A potted 380 V mains transformer needs a carrier for its coils and pins. Datum: the core's middle, z up, coil axis along y; mm.
- Core: laminations laced in from both ends; tongue 12.8 x 11 high, windows 6.4 wide and 19.2 long, yokes out to y ±16.
- Primary: 33 mm² of winding section, at +y. Secondary: 22 mm². Keep them apart and lead out four ends without crossing turns.
- Board top at z -12.3. Four 0.8 pins, 7.5 long, stand 3 into it at (±5, -12.5) and (±10, 12.5).
- A fifth pin, 3 long, joins primary and thermal fuse and must end above the resin's surface at z -11.5.
- Thermal fuse, 4.1 x 5.2 x 2, leads 3.6 apart at one end: hold it against the primary's end until potted.
- Cup: closed end at z 11.5, inside 39 x 32.5.
- Pins are dip-soldered. 10,000 a year.

The brief asks for insulation, pins that survive a solder dip, and open ways for wires. PBT with 30 % glass, injection moulded round the five pins, does this.

The tube has 0.9 walls and a bore of 13.3 x 11.5, drafted from both ends; at its narrow middle it still clears the tongue by over 0.15 a side. Flanges 1.1 thick and a 1.2 partition leave chambers 9.2 and 6.2 long. A build of 3.6 gives 33 and 22 mm², and stays 1.65 from the core's legs. The flanges are 23 high, so they stand on the cup's closed end.

A shelf under each yoke screens the leads from the core and carries 2.2 mm lugs, which hold 1.7 of each pin. A 1 mm slot beside each lug leads a wire out at tube level, so a coil's start crosses no turns. Slots are open at the edge, so nothing is threaded.

A saddle 4.3 wide seats the fuse at the primary's flange; one cheek stands between its leads.

The part in CadQuery (millimetres):

```python
"""Bobbin. Two chambers along y about the core's middle: secondary in front, primary behind."""

from math import copysign, radians, tan
import cadquery as cq

PIN_DRAFT = 0.5
PLAY = 0.2
PIN_D = 0.8
PIN_L = 7.5
PIN_OUT = 3
RESIN_SUNK = 0.8
LUG_Z = 2.8
LUG_W = 2.2
SUPPLY_PITCHES = (10, 20, 25)
LEG, STACK = 6.4, 11
BOBBIN_T, FLANGE_T, FLANGE_H, SHELF_L, SLOT_W = 0.9, 1.1, 23, 29.6, 1
BOBBIN_L, FLANGE_W, BORE_W, BORE_H = 3 * LEG - 2 * PLAY, 4 * LEG - 2 * PLAY, 2 * LEG + 0.5, STACK + 0.5
TUBE_W, TUBE_H = BORE_W + 2 * BOBBIN_T, BORE_H + 2 * BOBBIN_T
CORE_Z = RESIN_SUNK + FLANGE_H / 2
SHELF_Z = -TUBE_H / 2 - 0.1
PRIMARY_L = 9.2
SECONDARY_L = 6.2
PARTITION_T, PARTITION_Y = BOBBIN_L - 2 * FLANGE_T - PRIMARY_L - SECONDARY_L, (SECONDARY_L - PRIMARY_L) / 2
FUSE_L, FUSE_W, FUSE_T, FUSE_PITCH = 4.1, 5.2, 2, 3.6  # thermal fuse
FUSE_X, FUSE_Y, FUSE_Z = 3.8, (BOBBIN_L + FUSE_W) / 2 - 0.05, 2.8  # against the primary's flange
LUG_PITCH = 5
TIE_Y = 12


def row(x, y, pitch, count):
    return [(x + (k - (count - 1) / 2) * pitch, y) for k in range(count)]


def keyed(front, rear, rows):
    """Four pins in two rows of unlike pitch, which fit the board one way only."""
    return row(0, -rows / 2, front, 2) + row(0, rows / 2, rear, 2)


SUPPLY_PINS = keyed(*SUPPLY_PITCHES)
TIE_AT = (SUPPLY_PINS[2][0] + LUG_PITCH, TIE_Y)
SLOTS = keyed(SUPPLY_PITCHES[0] - LUG_PITCH, SUPPLY_PITCHES[1] - LUG_PITCH, BOBBIN_L - 2 * FLANGE_T)


def block(w, d, z0, z1, at=((0, 0),), draft=PIN_DRAFT):
    """Rectangular pads or pockets, w x d at z0; their sides lean in by the draft towards z1."""
    if draft < 0:  # drawn from the wide end
        grow = 2 * abs(z1 - z0) * tan(radians(-draft))
        w, d, z0, z1, draft = w + grow, d + grow, z1, z0, -draft
    plane = cq.Plane(origin=(0, 0, z0), xDir=(1, 0, 0), normal=(0, 0, z1 - z0))
    points = [plane.toLocalCoords(cq.Vector(x, y, z0)) for x, y in at]
    return cq.Workplane(plane).pushPoints(points).rect(w, d).extrude(abs(z1 - z0), taper=draft)


def bobbin_bore():
    """The bore for the core's tongue, drafted from both ends."""
    depth = BOBBIN_L / 2 + 0.1
    return (
        cq.Workplane("XZ", origin=(0, depth, 0))
        .rect(BORE_W, BORE_H)
        .extrude(depth, taper=PIN_DRAFT)
        .mirror("XZ", union=True)
    )


end = (BOBBIN_L - FLANGE_T) / 2
bobbin = (
    block(TUBE_W, 2 * end, 0, TUBE_H / 2)
    .union(block(FLANGE_W, FLANGE_T, 0, FLANGE_H / 2, [(0, -end), (0, end)]))
    .union(block(FLANGE_W, PARTITION_T, 0, FLANGE_H / 2, [(0, PARTITION_Y)]))
    .mirror("XY", union=True)
)

# A shelf under each yoke screens leads and thermal fuse from the core, and carries the pins' lugs
reach = SHELF_L / 2 - end
shelves = block(FLANGE_W - 1, reach, SHELF_Z, SHELF_Z + BOBBIN_T, [(0, side * (end + reach / 2)) for side in (-1, 1)], draft=0)
lug_l = SUPPLY_PITCHES[2] / 2 + LUG_W / 2 - end
lugs = block(LUG_W, lug_l, SHELF_Z, LUG_Z - CORE_Z, [(x, copysign(end + lug_l / 2, y)) for x, y in (*SUPPLY_PINS, TIE_AT)])
pin_holes = (
    cq.Workplane("XY", origin=(0, 0, LUG_Z - CORE_Z))
    .pushPoints([*SUPPLY_PINS, TIE_AT])
    .circle(PIN_D / 2)
    .extrude(PIN_L - PIN_OUT - LUG_Z)
)
bobbin = bobbin.union(shelves).union(lugs).cut(pin_holes)

# A saddle holds the thermal fuse at the flange until it is potted; one cheek stands between its leads
saddle = block(FUSE_L + PLAY + 2 * BOBBIN_T, LUG_W, SHELF_Z, LUG_Z - CORE_Z, [(FUSE_X, FUSE_Y)])
fuse_pocket = block(FUSE_L + PLAY, FUSE_PITCH, FUSE_Z + FUSE_T / 2 - CORE_Z, -CORE_Z, [(FUSE_X, FUSE_Y)], draft=-PIN_DRAFT)
bobbin = bobbin.union(saddle).cut(fuse_pocket)

# A slot beside each lug leads its wire out; each start leaves at the tube, so that it crosses no turns
bobbin = bobbin.cut(block(SLOT_W, 3 * FLANGE_T, SHELF_Z, -FLANGE_H / 2, SLOTS, draft=-PIN_DRAFT))
bobbin = bobbin.cut(bobbin_bore())

result = bobbin
```
